The front third of a weatherproof deck that covers an inspection robot's open tub.

Heights are from the tub's rim; lengths run forward from the seam with the middle deck.

- The tub is 360 mm wide and ends at 220 mm, its front corners cut off at 45° by 43 mm.
- The middle deck's section must run on: a flat 344 mm wide at 15.5 mm height, sides sloping at 45° to 400 mm width, then upright skirts down to -32.5 mm. Leave a gap of 2.2 mm at the seam, half of it on each side; a bonded rib covers it.
- A sponge strip between slope and rim is 3.3 mm thick when squeezed.
- M4 threads wait under the slopes, square to them, 8.6 mm outside the rim's face and 3.9 mm below the rim: one on each side at 77 mm, two in front at 75 mm off the middle.
- A signal lamp with an M22 barrel stands on the middle line at 167 mm.
- Rain, IP54. 200 a year.

The section is given at the seam, and the seal needs the same 45° face all round the rim. So the slope and skirt simply continue round the nose: one flat top, five slopes and five skirts from a single 2 mm blank of 5052-H32. Laser cutting and bending need no press tool at 200 a year.

The front corners are cut off by 55 mm. That is the tub's 43 mm corner moved out with the outline, so the slope stays parallel to the rim and the sponge is squeezed evenly. The skirt's lower edge hangs 32.5 mm below the rim and 18 mm clear of the tub's sides, so water drips off outside the seal.

Skirts are bent first, then slopes, while the blank is still open at the corners. The corner seams are then welded, ground and coated. Four 4.5 mm holes in the slopes take the M4 screws below the sealing line, and a 22.5 mm hole takes the lamp.

The part in CadQuery (millimetres):

```python
"""Deck front. It faces -y; the tub's rim lies at z = 352.5, and the middle of the seam's gap at y = -178."""

import math
import cadquery as cq

SIDES = (-1, 1)
CLEAR = {3: 3.4, 4: 4.5, 5: 5.5, 6: 6.6, 8: 9.0}  # ISO 273 medium
PANEL_HOLE = 22.5  # IEC 60947-5-1 mounting hole
SHEET = 2
DECK_HALF, DECK_LONG, DECK_LOW, DECK_EDGE, DECK_TOP = 200, 418, 320, 340, 368
DECK_CORNER, DECK_SPLIT, DECK_SLOPE = 55, 178, DECK_TOP - DECK_EDGE
CORNER_SHRINK = 2 - math.sqrt(2)  # a 45 degree corner shortens so much for each mm that its outline is set in
DECK_SCREW_IN, DECK_SCREW_Y, DECK_END_SCREW_X = 10, 255, 75
SEAM_GAP = 2.2
LAMP_Y = -345


def drill(body, places, d, depth):
    for place in places:
        body = body.cut(cq.Workplane(place).circle(d / 2).extrude(-depth))
    return body


def polygon_face(points):
    return cq.Face.makeFromWires(cq.Wire.makePolygon(points, close=True))


def fold(facets, bends, thickness, seam=0.15, relief=0.0):
    """Sheet metal from the outer facets of a convex shape, each anticlockwise as seen from outside. The pairs in bends
    are joined by a bend whose inner radius is one thickness; other facets that meet leave a seam."""
    radius = thickness
    facets = [[cq.Vector(*p) for p in facet] for facet in facets]
    sides = [list(zip(f, f[1:] + f[:1])) for f in facets]
    normals = [sum((a.cross(b) for a, b in side), cq.Vector()).normalized() for side in sides]
    flats, hinges = [], {}
    for i, normal in enumerate(normals):
        backs = []
        for k, (a, b) in enumerate(sides[i]):
            j = next((j for j, side in enumerate(sides) for c, d in side if (c - b).Length + (d - a).Length < 1e-6), None)
            if j is None:
                backs.append(0)
                continue
            angle = normal.getAngle(normals[j])
            bent = (i, j) in bends or (j, i) in bends
            backs.append((radius + thickness if bent else thickness) * math.tan(angle / 2) + (0 if bent else seam))
            hinges[i, j] = (k, math.degrees(angle))
        inward = [normal.cross(b - a).normalized() for a, b in sides[i]]
        flat = []
        for k, corner in enumerate(facets[i]):
            c = inward[k - 1].dot(inward[k])
            shift = inward[k - 1] * (backs[k - 1] - c * backs[k]) + inward[k] * (backs[k] - c * backs[k - 1])
            flat.append(corner + shift * (1 / (1 - c * c)))
        flats.append(flat)
    solids = [cq.Solid.extrudeLinear(polygon_face(flat), normal * -thickness) for flat, normal in zip(flats, normals)]
    for i, j in bends:
        (k, angle), m = hinges[i, j], hinges[j, i][0]
        a, b, normal = flats[i][k], flats[i][(k + 1) % len(flats[i])], normals[i]
        way = (b - a).normalized()
        start = a + way * (max(0, (flats[j][(m + 1) % len(flats[j])] - a).dot(way)) + relief)
        end = a + way * (min((b - a).Length, (flats[j][m] - a).dot(way)) - relief)
        section = polygon_face([start, end, end - normal * thickness, start - normal * thickness])
        centre = a - normal * (radius + thickness)
        solids.append(cq.Solid.revolve(section, angle, centre, centre + way))
    return cq.Workplane(obj=solids[0].fuse(*solids[1:]).clean())


DECK_SIDE_SCREWS = [
    cq.Plane(origin=(s * (DECK_HALF - DECK_SCREW_IN), -DECK_SCREW_Y, DECK_EDGE + DECK_SCREW_IN), normal=(s, 0, 1))
    for s in SIDES
]
DECK_NOSE_SCREWS = [
    cq.Plane(origin=(s * DECK_END_SCREW_X, DECK_SCREW_IN - DECK_LONG, DECK_EDGE + DECK_SCREW_IN), normal=(0, -1, 1))
    for s in SIDES
]
DECK_END_SCREWS = DECK_SIDE_SCREWS + DECK_NOSE_SCREWS


def deck_ring(inset, z, back=DECK_SPLIT + SEAM_GAP / 2):
    """The six corners of a deck end's outline, set in by so much."""
    x, y, corner = DECK_HALF - inset, DECK_LONG - inset, DECK_CORNER - inset * CORNER_SHRINK
    return [(-x, -back, z), (-x, corner - y, z), (corner - x, -y, z), (x - corner, -y, z), (x, corner - y, z), (x, -back, z)]


def band(under, over):
    return [[under[k], under[k + 1], over[k + 1], over[k]] for k in range(5)]


def fold_deck_end():
    """A top, five slopes and five skirts."""
    top, edge, low = deck_ring(DECK_SLOPE, DECK_TOP), deck_ring(0, DECK_EDGE), deck_ring(0, DECK_LOW)
    bends = [(0, k) for k in range(1, 6)] + [(k, k + 5) for k in range(1, 6)]
    body = fold([top] + band(edge, top) + band(low, edge), bends, SHEET, relief=0.3)  # the corners are welded shut and ground; here they stay seams
    return drill(body, DECK_END_SCREWS, CLEAR[4], SHEET)


deck = fold_deck_end()
deck = drill(deck, [cq.Plane(origin=(0, LAMP_Y, DECK_TOP))], PANEL_HOLE, SHEET)

result = deck
```
